In a spring-closed gripper one sliding piece turns the piston's forward travel of 12 mm into the opening of two jaws, and pulls them shut again. It sits on the end of a rod with a 7.98 mm pilot, 3 mm long, and an M5 screw that reaches 12.5 mm beyond the rod's shoulder. Each jaw has a slanted T-slot that nears the axis at 25° going forward: its narrow part is 5.4 mm high and 3.7 mm deep, its wide part 11.4 mm high and 3.56 mm across, with the wide part's inner wall 14.3 mm from the axis in the plane of the shoulder. The housing's pocket is 32.6 x 14.6 mm, and a cover stands 30.5 mm ahead of the shoulder at the start of the stroke. Springs pull with up to 454 N; air pushes with 1.1 kN, all on one side if a finger jams. Greased, 1.5 million cycles between services, 300 pieces a year.

Sliding under load for 1.5 million cycles calls for a hard skin over a tough core: 16MnCr5, milled soft, case-hardened to 60 HRC with the thread masked so that it stays tough, then ground on the hooks and in the rod's seat.

A hook on each side follows the jaw's slot. It is 3.5 mm thick and 11 mm high, on a web 5 mm thick, so it can push the jaw outward and pull it back. The play across the hook is 0.06 mm; in height it is 0.4 mm, since nothing is guided there. At 25° the jaws move 12 x tan 25° = 5.6 mm.

The block is 18 mm long. At full stroke that leaves 30.5 - 12 - 18 = 0.5 mm to the cover. Its 31.6 mm width clears the pocket by 0.5 mm a side.

An 8 mm bore centres it on the rod, and the M5 thread behind gives 9 mm of engagement. The hooks have lead-ins 1.5 mm long at the rear, which help them into the jaws.

The part in CadQuery (millimetres):

```python
"""Wedge."""

import math
import cadquery as cq

PITCH = {2: 0.4, 2.5: 0.45, 3: 0.5, 4: 0.7, 5: 0.8, 6: 1, 8: 1.25}
TAP_DRILL = {2: 1.6, 2.5: 2.05, 3: 2.5, 4: 3.3, 5: 4.2, 6: 5, 8: 6.8}
RUN_OUT = 2  # pitches of core hole under a blind thread
LEAD = 0.5
SMALL_LEAD = 0.3
ROD_PILOT_D = 8
ROD_PILOT_L = 3
WEDGE_L = 18
WEDGE_W = 31.6
WEDGE_H = 11
WEDGE_WEB = 5
WEDGE_ANGLE = 25
SPINE = 1.5
HOOK_GAP = 4
HOOK_T = 3.5
WEDGE_THREAD = 13.8
RAMP_L = 1.5  # length of the lead-ins on the hooks
WEDGE_RATIO = math.tan(math.radians(WEDGE_ANGLE))


def flank_x(offset, y):
    """x of the slanted face that lies so far out from the wedge's spine, y from the wedge's rear face."""
    return SPINE + offset / math.cos(math.radians(WEDGE_ANGLE)) + (WEDGE_L - y) * WEDGE_RATIO


def flank_y(offset, x):
    """Where that face reaches x."""
    return (flank_x(offset, 0) - x) / WEDGE_RATIO


def flipped(corners):
    return [(-x, y) for x, y in reversed(corners)]


def both_sides(half):
    return half + flipped(half)


WEDGE_OUTLINE = both_sides([(WEDGE_W / 2 - SMALL_LEAD, 0), (WEDGE_W / 2, SMALL_LEAD), (WEDGE_W / 2, flank_y(HOOK_GAP + HOOK_T, WEDGE_W / 2)), (flank_x(HOOK_GAP + HOOK_T, WEDGE_L), WEDGE_L)])
HOOK_GROOVE = [(flank_x(n, y), y) for n, y in ((0, 0), (HOOK_GAP + SMALL_LEAD, 0), (HOOK_GAP, RAMP_L), (HOOK_GAP, WEDGE_L), (0, WEDGE_L))]


def core_depth(d, depth):
    return depth + RUN_OUT * PITCH[d]


def rod_hole(d, depth):
    """The tapped hole for the rod, with its pilot bore and lead-in chamfer, from the rear face along y."""
    pilot_r = ROD_PILOT_D / 2
    pilot_depth = ROD_PILOT_L + LEAD
    core_r = TAP_DRILL[d] / 2
    core_end = core_depth(d, depth)
    return (
        cq.Workplane("XY")
        .polyline([
            (0, 0),
            (pilot_r + LEAD, 0),
            (pilot_r, LEAD),
            (pilot_r, pilot_depth),
            (d / 2, pilot_depth),
            (d / 2, depth),
            (core_r, depth),
            (core_r, core_end),
            (0, core_end),
        ])
        .close()
        .revolve(360, (0, 0, 0), (0, 1, 0))
    )


wedge = cq.Workplane("XY").polyline(WEDGE_OUTLINE).close().extrude(WEDGE_H / 2, both=True)

for side in (1, -1):  # lead-ins along the rear face
    z = side * WEDGE_H / 2
    wedge = wedge.cut(
        cq.Workplane("YZ")
        .polyline([(0, z), (0, z - side * SMALL_LEAD), (SMALL_LEAD, z)])
        .close()
        .extrude(WEDGE_W, both=True)
    )

for corners in (HOOK_GROOVE, flipped(HOOK_GROOVE)):
    for z in (WEDGE_WEB / 2, -WEDGE_H / 2):
        wedge = wedge.cut(
            cq.Workplane("XY", origin=(0, 0, z))
            .polyline(corners)
            .close()
            .extrude((WEDGE_H - WEDGE_WEB) / 2)
        )

wedge = wedge.cut(rod_hole(5, WEDGE_THREAD))

result = wedge
```
